At each head-end corner of a treatment table's steel frame, something must carry an armrest and an underarm bracket. Measure y from the table's midline and z from the frame's mid-height.

The frame's end face is flat: a cross tube up to y 205, then the open end of a 40 mm wide rail to y 245, all 70 mm high. The bracket is a flat 50 mm wide, centred on y 186. The armrest hangs on a 25 mm square bar centred on y 240. Both are held by M6 screws at z ±18, put in from outside; the bar's reach 8.4 mm past its back face.

A sleeve slides up the bar, standing 2.5 mm past the bar's back face, and must stop at z -35. The armrest carries 400 N at 245 mm and 400 N at 465 mm out from the bar's back face. The bracket brings 442 N toward the frame, 166 mm above mid-height. Indoors, painted; 240 a year.

One plate can do three jobs here: close the rail, take both sets of screws and stop the sleeve. I cut it from 10 mm S235 by laser, 95 by 70 mm, and weld it across rail and cross tube.

It runs from y 160 to 255, so the bracket (161 to 211) and the bar (227.5 to 252.5) both bear on it over their full width. Its height matches the frame, which puts its lower edge at z -35, where the sleeve must stop.

The armrest's moment is 400 × 0.245 + 400 × 0.465 = 284 N m. The bar pivots on the plate's lower edge, with screws 17 and 53 mm above it, so the upper one pulls with 284,000 × 53 / (53² + 17²) = 4.9 kN. The 10 mm thickness gives that screw its full 8.4 mm of thread, with no nut inside a closed tube. The four holes are tapped M6.

The model, in CadQuery:

```python
"""Corner plate, drawn lying flat: x here is the table's y, y is its z, and the thickness is centred on z = 0."""

import cadquery as cq

FRAME_TUBE = (40, 70, 3)
PLATE = 10
CORNER_Y0, CORNER_Y1 = 160, 255
CORNER_PITCH = 36
POST_Y = 186
ARM_Y = 240
SIDES = (-1, 1)

holes = [(y, s * CORNER_PITCH / 2) for y in (POST_Y, ARM_Y) for s in SIDES]

result = (
    cq.Workplane("XY")
    .box(CORNER_Y1 - CORNER_Y0, FRAME_TUBE[1], PLATE)
    .edges("|Z")
    .fillet(3)
    .translate(((CORNER_Y0 + CORNER_Y1) / 2, 0, 0))
    .cut(cq.Workplane("XY").pushPoints(holes).circle(6 / 2).extrude(PLATE, both=True))
)
```
